The pushrod of an eight-piston pipette head needs a lower bearing. The rod is ground to 3.94 mm and slides 18 mm. If it tilts, the outer pistons deliver different volumes, so play at the bearing must stay near 0.03 mm.

Zero is the bush's underside. It is pressed into a 9.6 mm bore in the neck, and a housing clamps that neck from outside up to 10.4, squeezing whatever sits within. Two ribs support the bush from below. The rod's return spring stands on the bush at height 3, with up to 9 N. The spring has a 6.4 mm bore and is 19.5 mm long at its shortest. The rod's other bearing is far above. A hub on the rod comes within 0.65 mm of the underside. The head goes through 121 °C steam. 20,000 a year.

Pressing and clamping close any bore near the outside, and here only 0.03 mm of play is allowed. So the fit and the bearing are kept apart.

A flange 3 mm thick and 9.66 mm across takes the 0.06 mm press and seats the spring. From it a sleeve, 6.1 mm outside, rises inside the spring to 9 mm. The rod bears only in the sleeve's last 3 mm, reamed to 3.97 mm, where the wall is free all round. Below that the bore is relieved to 4.1 mm and more, so the squeezed flange can't reach the rod.

The flange's upper edge is tapered to start the press. PEI keeps its size through steam and reams cleanly. The part is moulded with an undersized hole, and the relief is cored, so reaming touches only the bearing.

CAD program (build123d, mm):

```python
"""Guide bush. Its pressed flange seats the pushrod's spring, over the housing's key ribs. The lower bearing lies at the sleeve's end, where neither press nor clamp closes it."""

from math import radians, tan
from build123d import *

DRAFT = 0.6
guide_d = 3.97
guide_len = 3
bush_d = 9.6
bush_press = 0.06
bush_len, sleeve_d, sleeve_bore = 9, 6.1, 4.1


def lean(height):
    """What the draft adds to a diameter over this height."""
    return 2 * height * tan(radians(DRAFT))


def revolved(*corners, arc=360, mode=Mode.ADD):
    """Revolves an outline of (diameter, height) corners about Z; an arc of -180 is the front half."""
    with BuildSketch(Plane.XZ) as outline:
        Polygon(*[(d / 2, z) for d, z in corners], align=None)
    return revolve(outline.sketch, Axis.Z, arc, mode=mode)


bore = guide_d

flange, land, end = bush_d + bush_press, bush_len - guide_len, sleeve_d - lean(bush_len - guide_len)
with BuildPart() as bush:
    revolved((sleeve_bore + lean(land), 0), (flange, 0), (flange, guide_len - 0.1), (flange - 0.2, guide_len), (sleeve_d, guide_len),
             (end, bush_len - 0.4), (end - 0.4, bush_len), (bore, bush_len), (bore, land), (sleeve_bore, land))

result = bush.part
```
